At the tip of a fast-swinging robot arm, a bar passes across and carries a ball stud at each end. The arm is 42 mm wide there, with a Ø20 through bore; a 5.5 mm hole runs in from its tip and meets the bore at mid-width. The ball centres must stand 126 mm apart, evenly about the arm. Each stud seats on a shoulder 20 mm from its ball's centre and has an M10 end 18 mm long, tightened to 20 Nm. Up to 0.6 kN acts across each ball and reverses with every pick, 100 times a minute, so weight matters. 75 a year.

The studs fix the length: 126 - 2 x 20 = 86 mm. The bar is Ø19.97 for a close sliding fit in the arm. A Ø25 collar, 4 mm thick, starts 21 mm from the middle and stops against the arm's side, which centres the bar without measuring.

An M5 thread across the middle takes a screw from the arm's tip. It pulls the bar against its bore and keeps it from turning.

Each end is tapped M10, 20 mm deep. Where the thread ends, 0.6 kN at 40 mm gives 24 Nm on a Ø20 section with a Ø10 hole: about 33 MPa, reversing. 7075 bears that, and holds the stud's 10 kN preload in that thread, at about a third of steel's weight. All of it but the cross hole is turned, from both ends.

CAD program (CadQuery, mm):

```python
"""Crossbar."""

import math
import cadquery as cq

PAIR = 126
LEAD_IN, DRILL_POINT = 0.5, 140
PITCH = {3: 0.5, 4: 0.7, 5: 0.8, 6: 1, 8: 1.25, 10: 1.5, 12: 1.75, 16: 2}
TAP_DRILL = {3: 2.5, 4: 3.3, 5: 4.2, 6: 5, 8: 6.8, 10: 8.5, 12: 10.2, 16: 14}
ARM_W = 42
CROSSBAR_D, CROSSBAR_COLLAR_D, CROSSBAR_COLLAR_L, SLIP = 20, 25, 4, 0.03
STUD_REACH = 20
STUD_THREAD = 10
STUD_HOLE = 20
CROSSBAR_L = PAIR - 2 * STUD_REACH


def point_of(d):
    return d / 2 / math.tan(math.radians(DRILL_POINT / 2))


def drilled_for(size, thread):
    """A blind thread's hole runs on by three pitches."""
    return math.ceil(thread + 3 * PITCH[size])


def tapped(size, thread):
    """A blind thread down from z = 0."""
    core, depth = TAP_DRILL[size], drilled_for(size, thread)
    return (
        cq.Workplane("XZ")
        .polyline([
            (0, 0),
            (size / 2, 0),
            (size / 2, -thread),
            (core / 2, -thread),
            (core / 2, -depth),
            (0, -depth - point_of(core)),
        ])
        .close()
        .revolve(360, (0, 0, 0), (0, 1, 0))
    )


bar = (
    cq.Workplane("XY")
    .circle((CROSSBAR_D - SLIP) / 2)
    .extrude(CROSSBAR_L / 2, both=True)
    .faces("<Z or >Z")
    .edges()
    .chamfer(LEAD_IN)
)
collar = (
    cq.Workplane("XY", origin=(0, 0, ARM_W / 2))
    .circle(CROSSBAR_COLLAR_D / 2)
    .extrude(CROSSBAR_COLLAR_L)
)
stud_hole = tapped(STUD_THREAD, STUD_HOLE).translate((0, 0, CROSSBAR_L / 2))
cross_hole = cq.Workplane("YZ").circle(5 / 2).extrude(CROSSBAR_D / 2, both=True)

result = (
    bar.union(collar)
    .cut(stud_hole)
    .cut(stud_hole.mirror("XY"))
    .cut(cross_hole)
)
```
